- The piece closes a vent filter over its membrane and gives the user a syringe connection.
- Datum: underside of the membrane, z = 0, upward.
- Membrane: 25 mm disc, 0.15 mm thick, to be pinched to 0.12 mm at its edge and supported against 0.14 bar.
- Lower half, in polypropylene: a round pocket, 25.4 mm in diameter, whose wall rises to z = 1.1. Its chamber under the membrane is 22 mm across. The joint must be permanent and airtight.
- A rim is later moulded round the edge of both halves.
- Outlet: female luer lock with 6% taper, mouth 4.29 mm, lugs 7.8 mm across; the male cone enters up to 7.5 mm.
- A syringe is fitted with about 25 N and 0.1 N m.
- 20,000 a year; gamma sterilised.

To weld to the lower half this must be polypropylene too, in a medical grade stabilised against gamma: ordinary polypropylene turns brittle once irradiated, and the male cone stretches the hub. It is injection moulded, with two slides for the undersides of the lugs.

The disc is 25.8 mm across, 0.2 mm a side larger than the pocket. A lead-in from 25.2 mm, 0.5 mm high, starts it straight. Ultrasound then melts the overlap down the pocket's wall. The underside ends at z = 0.12, so the membrane's edge is pinched by 20% on a 1.5 mm land.

Inside, a 22 mm chamber, 0.58 mm deep, has twelve 0.6 mm ribs that hold the membrane when air pushes upward. The plate above it is 1.1 mm thick.

The luer socket is 7.7 mm deep, so a male cone seizes on the taper before it bottoms. Below it a 2.6 mm throat leads to the chamber. The hub is 6.5 mm across, with about 1.05 mm of wall at the mouth, and two 3 mm wide lugs span 7.78 mm.

CAD program (build123d, mm):

```python
"""Filter top."""

from build123d import *

MEMBRANE_T = 0.15
MEMBRANE_PINCH = 0.03
OPEN_D = 22
DISC_T = 1.8
PLENUM = 0.7
RIBS = 12
RIB_W = 0.6
RIB_START = 3
SEAT_D = 25.4
SHEAR = 0.4
LEAD_W, LEAD_H = 0.3, 0.5  # the top's lead-in, which starts the weld inside the seat
HUB_D, HUB_TOP, LUER_MOUTH, LUER_DEPTH, LUER_TAPER, LUER_THROAT = 6.5, 9.3, 4.29, 7.7, 0.06, 2.6  # female luer lock
LUG_SPAN, LUG_W, LUG_T = 7.78, 3, 1.1
BLEND = 0.5


def turned(*points):
    """A solid of revolution about Z from its (radius, height) outline; a third number rounds that corner."""
    with BuildPart() as solid:
        with BuildSketch(Plane.XZ) as outline:
            with BuildLine():
                Polyline(*[p[:2] for p in points], close=True)
            make_face()
            for r, z, radius in (p for p in points if len(p) == 3):
                fillet(outline.vertices().sort_by_distance((r, z, 0))[0], radius)
        revolve()
    return solid.part


def plenum():
    """The ribbed room over the membrane, from z = 0 upward."""
    with BuildPart() as room:
        with BuildSketch():
            Circle(OPEN_D / 2)
            with PolarLocations(RIB_START, RIBS):
                Rectangle(OPEN_D / 2, RIB_W, align=(Align.MIN, Align.CENTER), mode=Mode.SUBTRACT)
        extrude(amount=PLENUM)
    return room.part


edge, pinched, floor = (SEAT_D + SHEAR) / 2, MEMBRANE_T - MEMBRANE_PINCH, HUB_TOP - LUER_DEPTH
with BuildPart() as top:
    add(turned((0, pinched), (edge - LEAD_W, pinched), (edge, pinched + LEAD_H), (edge, DISC_T),
               (HUB_D / 2 + 0.05, DISC_T, BLEND), (HUB_D / 2 - 0.05, HUB_TOP), (0, HUB_TOP)))
    add(plenum(), mode=Mode.SUBTRACT)
    with BuildSketch(Plane.XY.offset(HUB_TOP)):
        Circle(LUG_SPAN / 2)
        Rectangle(LUG_SPAN, LUG_W, mode=Mode.INTERSECT)
    extrude(amount=-LUG_T)
    add(turned((0, 0), (LUER_THROAT / 2, 0), (LUER_THROAT / 2, floor), ((LUER_MOUTH - LUER_TAPER * LUER_DEPTH) / 2, floor),
               (LUER_MOUTH / 2, HUB_TOP), (0, HUB_TOP)), mode=Mode.SUBTRACT)

result = top.part
```
